A crawler's power converter and control electronics need dry air at one atmosphere while the sea outside is at 300 bar. Design the tube that surrounds them. The contents are 412 mm long and press soft heat pads against a bore of 100 mm, through which the losses of a 2.5 kW converter must leave. Each end is closed by a cap with a spigot 101.95 mm in diameter and 14 mm long. The spigot's 3 mm O-ring lies 8 mm behind the tube's end face, and four M4 screws on a 114 mm circle hold the cap. Clamp bands will be made to suit the outside, which may be up to 140 mm across. Two tubes are needed a year.

The wall must resist 30 MPa from outside and pass heat to the sea. 6061-T6 does both, and it can be turned from thick tube.

With 125 mm outside and 100 mm inside, the equivalent stress at the bore is √3 × 30 × 62.5² / (62.5² − 50²) = 144 MPa, against a yield of 240 MPa. Two spigots of 14 mm and 412 mm of contents make the length 440 mm.

Both ends are bored to 102 mm for 16 mm, with a 1 mm lead-in that saves the O-ring. The wall there is 11.5 mm and would see 155 MPa on its own, but the cap's spigot backs most of it. That wall also leaves at least 3.5 mm of metal beside each M4 thread. The thread holes are 12.5 mm deep and end 4.5 mm beyond the O-ring's middle, in the loaded part of the wall, so I want a proof test there.

CAD program (FreeCAD, mm):

```python
"""Main pressure tube."""

import math
import FreeCAD as App
import Part
from FreeCAD import Vector

CAN_D = 125
CAN_WALL = 12.5
CAN_SEAT = 102
MAIN_CAN_L = 440
CAP_SPIGOT = 14
CAP_PCD = 114
PITCH = {2.5: 0.45, 3: 0.5, 4: 0.7, 5: 0.8, 6: 1, 8: 1.25, 10: 1.5, 12: 1.75}


def polar(r, angle):
    return (r * math.cos(math.radians(angle)), r * math.sin(math.radians(angle)))


def circle_of(pcd, count, start=0):
    return [polar(pcd / 2, start + 360 * k / count) for k in range(count)]


def top(z):
    return App.Placement(Vector(0, 0, z), App.Rotation())


def bottom(z):
    """A face that looks down; its y runs the other way."""
    return App.Placement(Vector(0, 0, z), App.Rotation(Vector(1, 0, 0), 180))


def half_section(*points):
    """The section of a turned piece as (diameter, z); a third number chamfers that corner."""
    spots = [Vector(p[0] / 2, 0, p[1]) for p in points]
    path = []
    for k, (p, spot) in enumerate(zip(points, spots)):
        neighbours = (spots[k - 1], spots[(k + 1) % len(spots)])
        path += [spot + (n - spot).normalize() * p[2] for n in neighbours] if len(p) == 3 else [spot]
    return Part.Face(Part.makePolygon(path + path[:1]))


def drill(shape, face, spots, d, depth):
    holes = [Part.makeCylinder(d / 2, depth, Vector(x, y, 0), Vector(0, 0, -1)).transformed(face.toMatrix())
             for x, y in spots]
    return shape.cut(holes)


def tap(shape, face, spots, m, engaged):
    """Blind threads, drilled about three pitches deeper than the screws reach."""
    return drill(shape, face, spots, m, math.ceil(2 * (engaged + 3 * PITCH[m])) / 2)


length = MAIN_CAN_L

half, bore = length / 2, CAN_D - 2 * CAN_WALL
tube = half_section(
    (CAN_SEAT, -half, 1),
    (CAN_D, -half, 0.5),
    (CAN_D, half, 0.5),
    (CAN_SEAT, half, 1),
    (CAN_SEAT, half - CAP_SPIGOT - 2),
    (bore, half - CAP_SPIGOT - 2, 0.7),
    (bore, CAP_SPIGOT + 2 - half, 0.7),
    (CAN_SEAT, CAP_SPIGOT + 2 - half),
).revolve(Vector(0, 0, 0), Vector(0, 0, 1), 360)
for face in (top(half), bottom(-half)):
    tube = tap(tube, face, circle_of(CAP_PCD, 4), 4, 10)

result = tube
Part.show(result)
```
